It takes the drive from a small brushed motor into the first wheel of a servo's gear train.

- Shaft: plain, 1.5 mm across, free for 3.3 mm above the motor's pilot boss. The pinion may not stand past the shaft's end.
- Mating wheel: plastic, 47 teeth, module 0.3, pressure angle 25 degrees, profile shift -0.25, on 8.55 mm centres. It lies 0.4 to 1.6 mm below the shaft's end and floats up to 0.25 mm either way.
- Reduction 4.7:1 with 0.05 mm of backlash.
- The pinion turns inside a 4.4 mm hole.
- Load: 4.1 mN·m at stall, 11,500 rpm unloaded, frequent reversals.
- Needed: 100,000 a year, fitted quickly and never slipping.

A ratio of 4.7 to a 47-tooth wheel fixes ten teeth. They carry a positive shift of 0.25, which matches the wheel's negative one and thickens the small pinion's teeth. Over the tips it measures 3.7 mm and turns freely in the 4.4 mm hole.

Brass machines fast: a blank is turned and drilled from rod, reamed, then hobbed on an arbor. The bore is 1.48 mm, so it presses on the shaft with 0.02 mm of interference. A pressure of 10 MPa with friction of 0.1 would already hold about 6 mN·m, more than the stall torque.

About 0.47 mm of metal remains between tooth roots and bore. The length is 2 mm and covers the 1.2 mm wheel wherever it floats. A 0.15 mm lead-in starts the press fit.

The model, in CadQuery:

```python
"""Motor pinion.

Z = 0 is the face that lies flush with the shaft's end; +Z runs down toward the motor, so the end with the lead-in goes on first.
"""

import math
import cadquery as cq

STAGE_1 = (0.3, 10, 47, 1.2, 0.05)
PRESSURE_ANGLE, SHIFT, PINION_ADDENDUM = 25, 0.25, 0.9  # all but the angle in modules
PINION_BORE, PINION_L, PINION_LEAD_IN = 1.48, 2, 0.15


def gear_outline(stage):
    """Involute teeth of a stage's pinion, with one full round in each root. A pinion has a tooth on +X."""
    module, teeth = stage[0], stage[1]
    angle, step = math.radians(PRESSURE_ANGLE), 2 * math.pi / teeth
    pitch = module * teeth / 2
    base = pitch * math.cos(angle)
    tip = pitch + module * (PINION_ADDENDUM + SHIFT)
    thickness = module * (math.pi / 2 + 2 * SHIFT * math.tan(angle)) - stage[4] / 2

    def flank(part, side, middle):
        """The point that lies so far from foot to tip, and the flank's way there."""
        radius = base + (tip - base) * part ** 1.5
        roll = math.acos(base / radius)
        half = thickness / (2 * pitch) + math.tan(angle) - angle - math.tan(roll) + roll
        at, way = middle + side * half, middle + side * (half - roll)
        return (radius * math.cos(at), radius * math.sin(at)), (math.cos(way), math.sin(way))

    outline = cq.Workplane("XY").moveTo(*flank(0, -1, 0)[0])
    for k in range(teeth):
        middle = k * step
        up = [flank(i / 8, -1, middle) for i in range(9)]
        down = [flank(i / 8, 1, middle) for i in range(8, -1, -1)]
        outline = (
            outline
            .spline([p for p, _ in up[1:]], tangents=[up[0][1], up[-1][1]], includeCurrent=True)
            .threePointArc((tip * math.cos(middle), tip * math.sin(middle)), down[0][0])
            .spline(
                [p for p, _ in down[1:]],
                tangents=[(-x, -y) for x, y in (down[0][1], down[-1][1])],
                includeCurrent=True,
            )
            .tangentArcPoint(flank(0, -1, middle + step)[0], relative=False)
        )
    return outline.close()


pinion = (
    gear_outline(STAGE_1)
    .extrude(PINION_L)
    .faces(">Z")
    .workplane(origin=(0, 0, PINION_L))
    .cskHole(PINION_BORE, PINION_BORE + 2 * PINION_LEAD_IN, 90)
)

result = pinion
```
